We need the main frame of a plug-in tray with 14 fans, 4,000 a year. In mm: x from the tray's middle, y back from its front face, z up from its lower edge.

- Router slot: side faces at x = -43 and, at the mouth, 42.6; mouth walls at z = 1.4 and 46.6. A groove at x = 43 takes a 1 mm edge, z = 44 to 45.
- Front plate: back at y = 1.2. Handle screws M3 at x = ±19.5, z = 20; a 4.4 light pipe at x = 0, z = 27.
- Corner bracket, 1.5 mm steel, welded behind the front wall and inside the left side: x = -42 to 38, y = 2.2 to 19, z = 6 to 42. It leads the handle's moment into that side.
- Fans: 37.2 bores at x = ±20.5, y = 40.5 to 358.5 in steps of 53, blowing up.
- Clinch standoffs, 5.4 holes: x = ±35 at y = 16, 120, 226, 332, 417; x = 0 at 385, 417.
- Spring contact strips at y = 9.9 on three sides of the mouth, working height 1.6, hooked round 7 mm webs.

The 1.1 kg tray is pulled with 60 N and carried by its front. Indoor air.

One sheet can be panel, slide and front, so I punch and fold it from 1 mm pre-galvanised steel, the thickness the groove takes. The panel is 86 wide and ends at y = 424. Its left edge folds down 43 mm as a runner, and the two form a stiff angle. Rear corners are chamfered 6 and 2 mm to find the slot.

The front wall, a wing and a lower lip fold from the same blank. Their outer faces lie at x = 41 and z = 3, and the panel's at z = 45, which leaves the strips their 1.6 mm. The lip ends in a 30° ramp. Reliefs at the corners keep the bends apart.

Each window is a 41.2 mm circle with flats 37 and 38 apart. That clears nearly the whole bore yet keeps 4 mm of steel between neighbours. Six ribs, sunk 1 mm, stiffen the strips between rows. Paired slots take the contact strips' hooks, the rear ones 2.5 wide so that the pressed springs can spread.

CAD program (CadQuery, mm):

```python
"""Carrier."""

from math import cos, radians, sin, tan
import cadquery as cq

PLATE_T = 1.2
LAMP_Z = 27
HANDLE_SPAN = 39
HANDLE_Z = 20
HANDLE_AT = [(side * HANDLE_SPAN / 2, HANDLE_Z) for side in (-1, 1)]
SHEET_T, BEND_R = 1, 1
PANEL_W, PANEL_END, PANEL_Z, PANEL_CHAMFER = 86, 424, 45, 2
RUNNER_Z0, RUNNER_CHAMFER = 2, 6  # the left edge is folded down as the runner, which slides on the slot's side face at x = -43
COLLAR_W, COLLAR_END, COLLAR_Z0, WING_Z1 = 82, 19, 3, 42
LIP_W, LIP_RELIEF = 60, 2  # the lower lip closes the fourth side of the slot
RAMP_L, RAMP_ANGLE = 4, 30  # the lip's end leads it into the slot
NECK_W, RELIEF = 76, 0.5  # width of the panel's bend; how far reliefs reach past a bend
BEND_OUT, WALL_BACK = BEND_R + SHEET_T, PLATE_T + SHEET_T
PANEL_START = PLATE_T + BEND_OUT + RELIEF
WINDOW_W, WINDOW_L, WINDOW_D = 37, 38, 41.2
RIB_L, RIB_W, RIB_H = 29, 6, 1
M3_CLEAR = 3.4
ROWS, ROW_PITCH, COLUMN_PITCH, FIRST_ROW = 7, 53, 41, 40.5
ROW_Y = [FIRST_ROW + i * ROW_PITCH for i in range(ROWS)]
GAP_Y = [y + ROW_PITCH / 2 for y in ROW_Y]
FANS = [(side * COLUMN_PITCH / 2, y) for y in ROW_Y for side in (-1, 1)]
STANDOFF_D = 5.4
POST_X, FRONT_POST, REAR_POST = 35, 16, 417
SPACERS = [(-POST_X, REAR_POST), (POST_X, REAR_POST), (0, GAP_Y[-1])]
POSTS = [(x, y) for y in (FRONT_POST, *GAP_Y[1::2]) for x in (-POST_X, POST_X)] + [(0, REAR_POST)]
# the rear middle post and two of the spacers stand in line at y = 417; the third spacer is at y = 385
STANDOFFS = POSTS + SPACERS
FINGER_PITCH = 4.75
LONG_FINGERS = 11
SHORT_FINGERS = 7
STRIP_Y, SLOT_L, SLOT_WEB = 9.9, 5.6, 7
SLOT_W = {-1: 1.2, 1: 2.5}
WING_MID = (COLLAR_Z0 + WING_Z1) / 2
LONG_SEATS = [
    cq.Plane((0, STRIP_Y, PANEL_Z), (1, 0, 0), (0, 0, 1)),
    cq.Plane((0, STRIP_Y, COLLAR_Z0), (-1, 0, 0), (0, 0, -1)),
]
# the strip on the wing presses the runner against the slot's side face at x = -43
SHORT_SEAT = cq.Plane((COLLAR_W / 2, STRIP_Y, WING_MID), (0, 0, -1), (1, 0, 0))
PIPE_HOLE = 6


def polar(radius, angle):
    return radius * cos(radians(angle)), radius * sin(radians(angle))


def row(count, pitch):
    """Evenly spaced places about zero."""
    return [(i - (count - 1) / 2) * pitch for i in range(count)]


def hooks(fingers):
    return row(fingers, FINGER_PITCH)[::2]


def slot_y(side):
    return side * (SLOT_WEB + SLOT_W[side]) / 2


def window(width):
    """A circle with four flats."""
    return cq.Sketch().circle(WINDOW_D / 2).rect(width, WINDOW_L, mode="i")


def wall_holes(screw_hole):
    """For the handle's screws and the light pipe."""
    return (
        cq.Workplane("XZ")
        .pushPoints(HANDLE_AT)
        .circle(screw_hole / 2)
        .pushPoints([(0, LAMP_Z)])
        .circle(PIPE_HOLE / 2)
        .extrude(-WALL_BACK)
    )


half = SHEET_T / 2
wall_y = PLATE_T + half
lip_top = COLLAR_Z0 + BEND_OUT + RELIEF
run, rise = polar(RAMP_L, RAMP_ANGLE)
left, wing = -PANEL_W / 2, COLLAR_W / 2
bend_y, bend_z = PLATE_T + BEND_OUT, PANEL_Z - BEND_OUT

# panel and runner, with lead-ins at their rear corners
carrier = (
    cq.Workplane("XZ", origin=(0, PANEL_START, 0))
    .moveTo(left, RUNNER_Z0)
    .lineTo(left, bend_z)
    .tangentArcPoint((left + BEND_OUT, PANEL_Z), relative=False)
    .lineTo(PANEL_W / 2, PANEL_Z)
    .lineTo(PANEL_W / 2, PANEL_Z - SHEET_T)
    .lineTo(left + BEND_OUT, PANEL_Z - SHEET_T)
    .tangentArcPoint((left + SHEET_T, bend_z), relative=False)
    .lineTo(left + SHEET_T, RUNNER_Z0)
    .close()
    .extrude(PANEL_START - PANEL_END)
    .edges("|X and >Y and <Z")
    .chamfer(RUNNER_CHAMFER)
    .edges("|Z and >Y and >X")
    .chamfer(PANEL_CHAMFER)
)

# the panel's bend
neck = (
    cq.Workplane("YZ")
    .moveTo(PLATE_T, WING_MID)
    .lineTo(PLATE_T, bend_z)
    .tangentArcPoint((bend_y, PANEL_Z), relative=False)
    .lineTo(COLLAR_END, PANEL_Z)
    .lineTo(COLLAR_END, PANEL_Z - SHEET_T)
    .lineTo(bend_y, PANEL_Z - SHEET_T)
    .tangentArcPoint((WALL_BACK, bend_z), relative=False)
    .lineTo(WALL_BACK, WING_MID)
    .close()
    .extrude(NECK_W / 2, both=True)
)

# front wall and wing
wall = (
    cq.Workplane("XY", origin=(0, 0, COLLAR_Z0))
    .moveTo(-wing, PLATE_T)
    .lineTo(wing - BEND_OUT, PLATE_T)
    .tangentArcPoint((wing, bend_y), relative=False)
    .lineTo(wing, COLLAR_END)
    .lineTo(wing - SHEET_T, COLLAR_END)
    .lineTo(wing - SHEET_T, bend_y)
    .tangentArcPoint((wing - BEND_OUT, WALL_BACK), relative=False)
    .lineTo(-wing, WALL_BACK)
    .close()
    .extrude(WING_Z1 - COLLAR_Z0)
)
lip_gap = (
    cq.Workplane("XY")
    .box(LIP_W + 2 * LIP_RELIEF, SHEET_T, lip_top, centered=(True, True, False))
    .translate((0, wall_y, 0))
)
carrier = carrier.union(neck).union(wall).cut(lip_gap)

# lower lip and its ramp
ramp_y = COLLAR_END - (BEND_R + half) * tan(radians(RAMP_ANGLE / 2))
lip_bend_z = COLLAR_Z0 + BEND_OUT
out_y, out_z = polar(BEND_OUT, RAMP_ANGLE - 90)
in_y, in_z = polar(BEND_R, RAMP_ANGLE - 90)
tip_y, tip_z = COLLAR_END + run, COLLAR_Z0 + half + rise
edge_y, edge_z = polar(half, RAMP_ANGLE - 90)
lip = (
    cq.Workplane("YZ")
    .moveTo(PLATE_T, WING_MID)
    .lineTo(PLATE_T, lip_bend_z)
    .tangentArcPoint((bend_y, COLLAR_Z0), relative=False)
    .lineTo(ramp_y, COLLAR_Z0)
    .tangentArcPoint((ramp_y + out_y, lip_bend_z + out_z), relative=False)
    .lineTo(tip_y + edge_y, tip_z + edge_z)
    .lineTo(tip_y - edge_y, tip_z - edge_z)
    .lineTo(ramp_y + in_y, lip_bend_z + in_z)
    .tangentArcPoint((ramp_y, COLLAR_Z0 + SHEET_T), relative=False)
    .lineTo(bend_y, COLLAR_Z0 + SHEET_T)
    .tangentArcPoint((WALL_BACK, lip_bend_z), relative=False)
    .lineTo(WALL_BACK, WING_MID)
    .close()
    .extrude(LIP_W / 2, both=True)
)
carrier = carrier.union(lip)

# sunk ribs between the rows
ribs = (
    cq.Workplane("XY", origin=(0, 0, PANEL_Z - SHEET_T))
    .pushPoints([(0, y) for y in GAP_Y[:-1]])
    .slot2D(RIB_L, RIB_W)
    .extrude(-RIB_H, taper=45)
)
carrier = carrier.union(ribs).cut(ribs.translate((0, 0, SHEET_T)))

# windows and standoff holes
top = cq.Workplane("XY", origin=(0, 0, PANEL_Z))
carrier = carrier.cut(top.pushPoints(FANS).placeSketch(window(WINDOW_W)).extrude(-SHEET_T))
carrier = carrier.cut(
    cq.Workplane("XY", origin=(0, 0, PANEL_Z))
    .pushPoints(STANDOFFS)
    .circle(STANDOFF_D / 2)
    .extrude(-SHEET_T)
)

# slots for the finger strips
for seats, fingers in ((LONG_SEATS, LONG_FINGERS), ([SHORT_SEAT], SHORT_FINGERS)):
    for seat in seats:
        for side, width in SLOT_W.items():
            slots = (
                cq.Workplane(seat)
                .pushPoints([(x, slot_y(side)) for x in hooks(fingers)])
                .rect(SLOT_L, width)
                .extrude(-SHEET_T)
            )
            carrier = carrier.cut(slots)

carrier = carrier.cut(wall_holes(M3_CLEAR))

result = carrier
```
